This block joins bottle, cylinder and valves of a 5 mL hand dispenser. Heights are from the bottle's rim.

- Bottle: 30 mm neck bore; 2 mm gasket with 27 mm bore; a nut with a 38.4 mm hole pulls down at +5.
- Glass cylinder: 16.1 mm foot, 11.3 mm bore, standing at +49; 16 x 2 O-ring, covered by the glass's 20 mm bead at +65.5.
- Cover deck at +51: 26.2 mm hole, 3.9 mm peg 15.5 mm behind the axis, M24 x 1.5 clamp nut.
- Inlet valve from below: M12 x 1, seat face at +15; its 5 mm ball lifts 2 mm.
- Outlet valve from the front at +36: M12 x 1, face 2.5 mm from the axis; around it a 21.9 mm plug with O-ring, ending 12 mm from the axis. Liquid for the return tube leaves by that end.
- Return tube 3 x 2, reaching -54, clear of an 8 mm tube on the axis and through a 16.2 mm bore at -48 to -51.
- Air must enter the bottle.
- 2 bar, pH 4 to 11, ethanol, 121 °C steam.
- 10,000 a year.

Both valves and the glass must seal on this block, so I make it of PTFE: it resists the reagents and is soft enough to seal face to face. PTFE cannot be injection moulded, so the block is turned, with the side port and small passages milled and drilled.

The cylinder stands in a 16 mm socket, 0.1 mm tight, under an O-ring gland 19.3 mm wide. Two holes open in its floor: a 3 mm riser from the inlet and a separate 2 mm drop to the outlet. With its own passage, the outlet draws from the floor and leaves no air behind. The web between the holes is 0.9 mm.

The riser runs beside a 5.3 mm ball guide, so liquid passes the lifted ball. The return socket leans 3.5° inward, which takes the tube through the narrow bore and still clear of the central one. A 3 mm hole with a 2 mm side opening vents the bottle. The gasket stretches into a 27.4 mm groove and stays on when the bottle is changed.

The model, in build123d:

```python
"""Valve block. z = 0 is its underside, 2 mm below the bottle's rim, and the front is -y; BLOCK_Z and FLOW_Z count from 18 mm below the rim."""

from math import radians, tan
from build123d import *

PRESS = 0.1
LEAD_IN, SEAL_LEAD_IN = 0.3, 0.5
GLAND_GAP = 1.6
GLAND_W = 2.5
GASKET_T = 2
GASKET_GROOVE = 27.4
BLOCK_Z, BLOCK_D, BLOCK_H = 16, 38, 53
PILOT_D, PILOT_H = 29, 4  # enters the 30 mm bore of a GL45 neck
FLANGE_D, FLANGE_T = 41.6, 3
REGISTER_D, REGISTER_H = 26, 2
PEG_Y, PEG_D, PEG_H = 15.5, 4, 5  # a hole for the cover's peg
NECK_D = 24
NECK_H = 14
NECK_RELIEF = 3
SOCKET_D, SOCKET_H = 16, 16
PORT_D, PORT_PITCH, PORT_THREAD, PORT_H = 12, 1, 12, 17  # M12x1, at both valves
WAY_D, RISER_Y = 3, 3  # the riser runs down beside the inlet ball's guide
DROP_D, DROP_Y = 2, -0.4  # the outlet has a passage of its own from the cylinder's floor, so that priming sweeps all air out
RETURN_Y, RETURN_LEAN, RETURN_WAY, RETURN_H = -9, 3.5, 2.6, 30  # leans the return tube toward the intake, to pass a GL25 neck
RETURN_SOCKET, RETURN_IN = 2.9, 8  # takes tube 3 x 2
VENT_Y, VENT_D, VENT_H = 10.5, 2, 14
FLOW_Z, OUTLET_Y, GALLERY_Y, MOUTH_Y, MOUTH_ANGLE = 54, -2.5, -11, -15, 30
BALL_GUIDE = 5.3
CHAMBER_H = 6
SHANK_D = 22


def outline(points, plane=Plane.XZ):
    """A closed outline; a point of four numbers ends an arc that passes through its last two."""
    with BuildSketch(plane) as sketch:
        with BuildLine():
            for start, end in zip(points, points[1:] + points[:1]):
                ThreePointArc(start[:2], end[2:], end[:2]) if len(end) == 4 else Line(start[:2], end)
        make_face()
    return sketch.sketch


def drilled(d, depth):
    """A drilled hole along +z, with its 118 degree point."""
    return Solid.revolve(outline([(0, 0), (d / 2, 0), (d / 2, depth), (0, depth + 0.3 * d)]).face(), 360, Axis.Z)


neck, root, top = NECK_D / 2, NECK_D / 2 - 1, BLOCK_H + NECK_H
ledge, core, gland = BLOCK_H + REGISTER_H, (PORT_D - PORT_PITCH) / 2, (SOCKET_D + PRESS) / 2 + GLAND_GAP
floor, flow, tapped = top - SOCKET_H, FLOW_Z - BLOCK_Z, OUTLET_Y - 1.5 * PORT_PITCH
with BuildPart() as block:
    revolve(outline([(PORT_D / 2, 0), (PILOT_D / 2 - 0.5, 0), (PILOT_D / 2, 0.5), (PILOT_D / 2, PILOT_H - GASKET_T), (GASKET_GROOVE / 2, PILOT_H - GASKET_T),
                     (GASKET_GROOVE / 2, PILOT_H), (FLANGE_D / 2, PILOT_H), (FLANGE_D / 2, PILOT_H + FLANGE_T),
                     (BLOCK_D / 2, PILOT_H + FLANGE_T), (BLOCK_D / 2, BLOCK_H), (REGISTER_D / 2, BLOCK_H), (REGISTER_D / 2, ledge), (root, ledge),
                     (root, ledge + NECK_RELIEF), (neck, ledge + NECK_RELIEF), (neck, top - 1), (root, top), (gland + LEAD_IN, top), (gland, top - LEAD_IN),
                     (gland, top - GLAND_W), (SOCKET_D / 2 + LEAD_IN, top - GLAND_W), (SOCKET_D / 2, top - GLAND_W - LEAD_IN),
                     (SOCKET_D / 2, floor), (0, floor), (0, PORT_H + CHAMBER_H), (BALL_GUIDE / 2, PORT_H + CHAMBER_H), (BALL_GUIDE / 2, PORT_H),
                     (core, PORT_H), (core, PORT_THREAD), (PORT_D / 2, PORT_THREAD)]))
    mouth = SHANK_D / 2 + (BLOCK_D / 2 + MOUTH_Y) * tan(radians(MOUTH_ANGLE))
    revolve(outline([(0, DROP_Y + 0.3 * WAY_D), (WAY_D / 2, DROP_Y), (WAY_D / 2, OUTLET_Y), (core, OUTLET_Y), (core, tapped), (PORT_D / 2, tapped), (PORT_D / 2, GALLERY_Y),
                     (SHANK_D / 2, GALLERY_Y), (SHANK_D / 2, MOUTH_Y), (mouth, -BLOCK_D / 2), (0, -BLOCK_D / 2)], Plane.XY.offset(flow)),
            Axis((0, 0, flow), (0, 1, 0)), mode=Mode.SUBTRACT)
    for y, z, d, depth in ((RISER_Y, floor, WAY_D, floor - PORT_H + 0.5), (DROP_Y, floor, DROP_D, floor - flow), (PEG_Y, BLOCK_H, PEG_D, PEG_H + 1)):
        with Locations(Location((0, y, z), (180, 0, 0))):
            add(drilled(d, depth), mode=Mode.SUBTRACT)
    with Locations(Location((0, RETURN_Y, 0), (RETURN_LEAN, 0, 0))):
        add([drilled(RETURN_SOCKET, RETURN_IN), drilled(RETURN_WAY, RETURN_H)], mode=Mode.SUBTRACT)
        Cone(RETURN_SOCKET / 2 + 2 * SEAL_LEAD_IN, RETURN_SOCKET / 2, 2 * SEAL_LEAD_IN, mode=Mode.SUBTRACT)
    with Locations((0, VENT_Y)):
        add(drilled(WAY_D, VENT_H + 2), mode=Mode.SUBTRACT)
    with BuildSketch(Plane.XZ.offset(-VENT_Y)):
        with Locations((0, VENT_H)):
            Circle(VENT_D / 2)
    extrude(amount=-BLOCK_D, mode=Mode.SUBTRACT)

result = block.part
```
